- A push piece by which a screwdriver frees a latch from the front of an electrical adapter.
- Runs straight back in a tunnel 4.3 wide and 8.5 high at its mouth, the datum, and 3.5 × 7.7 at its end, 44.5 back. Travel 5.6 mm, of which the latch needs 5.4.
- Latch: a round knob, 4 across and 3.4 thick, 26.9 behind the mouth and 2.5 below the tunnel's axis at rest. It swings on an arc and rises slightly at mid-stroke. The latch is hooked in from below, after the push piece is in.
- Return spring: 3.2 outside, 2.4 inside, on the axis, between 31.7 and 44.5 behind the mouth; 8 N at full travel. A fixed 2.2 mm peg inside it, narrowed to 1.7 at its tip 39.3 behind the mouth, ends the stroke.
- May be pushed with 100 N by mistake.
- Must not stand out of the mouth, nor invite a finger.
- Self-extinguishing; 50,000 a year.

The job is a straight push turned into a swing, and a bar with a notch does it. The notch is 4.2 mm long for the 4 mm knob and open below, with a lead-in, so the latch hooks in during assembly and the knob can rise and fall on its arc.

- **Body:** 3.4 × 7.5 mm, loose in the tunnel, and 0.4 mm behind its mouth.
- **Front:** a slot of 1.7 × 5.6 mm, 4 mm deep, keeps the blade from slipping off.
- **Rear:** a tapered stub, 2.2 mm at its root, centres the spring and meets the fixed peg at the end of the stroke. The stub's tip is about 1.6 mm across, so a 100 N push gives some 47 MPa. That is high for damp polyamide and needs a test.

It is moulded in PA6 V0, parted in its middle plane, with a slide for the blade slot. Shallow pockets in both sides even out the wall.

The part in CadQuery (millimetres):

```python
"""Release. Pushed in with a screwdriver, it swings the latch by the knob in its notch.

y runs to the rear along the tunnel's axis, and the tunnel's mouth is at y = 10. z points up.
"""

from math import radians, sin
import cadquery as cq

PLAY = 0.2
PIVOT_Y = 39.6
RELEASE_Y = 10.4
RELEASE_T = 3.4
RELEASE_H = 7.5
BLADE_SLOT = (1.7, 5.6)
SWING = 21
ARM = 14.7
KNOB_D = 4
RELEASE_END = 41.7
PEG_D = 2.2
STUB_L = 2
KNOB_Y = PIVOT_Y - ARM * sin(radians(SWING / 2))
SIDES = (-1, 1)

front, rear, low = KNOB_Y - KNOB_D / 2 - PLAY, KNOB_Y + KNOB_D / 2, -RELEASE_H / 2

release = cq.Workplane("XY", origin=(0, RELEASE_Y, 0)).box(
    RELEASE_T, RELEASE_END - RELEASE_Y, RELEASE_H, centered=(True, False, True)
)
blade_slot = (
    cq.Workplane("ZX", origin=(0, RELEASE_Y, 0))
    .rect(BLADE_SLOT[1], BLADE_SLOT[0])
    .extrude(4, taper=1)
)
release = release.cut(blade_slot)

# Notch and spring peg, both with a lead-in, and cored sides
notch = (
    cq.Workplane("YZ")
    .polyline([
        (front - 1, low - 0.4),
        (front, low + 0.6),
        (front, PLAY),
        (rear, PLAY),
        (rear, low + 0.6),
        (rear + 1, low - 0.4),
    ])
    .close()
    .extrude(RELEASE_T, both=True)
)
peg = (
    cq.Workplane("ZX", origin=(0, RELEASE_END, 0))
    .circle(PEG_D / 2)
    .extrude(STUB_L, taper=8)
)
release = release.cut(notch).union(peg)

core_start, core_end = RELEASE_Y + 6, KNOB_Y - KNOB_D
for s in SIDES:
    core = (
        cq.Workplane("YZ", origin=(s * RELEASE_T / 4, 0, 0))
        .center((core_start + core_end) / 2, 0)
        .rect(core_end - core_start, RELEASE_H / 2)
        .extrude(s * RELEASE_T / 4)
    )
    release = release.cut(core)

result = release
```
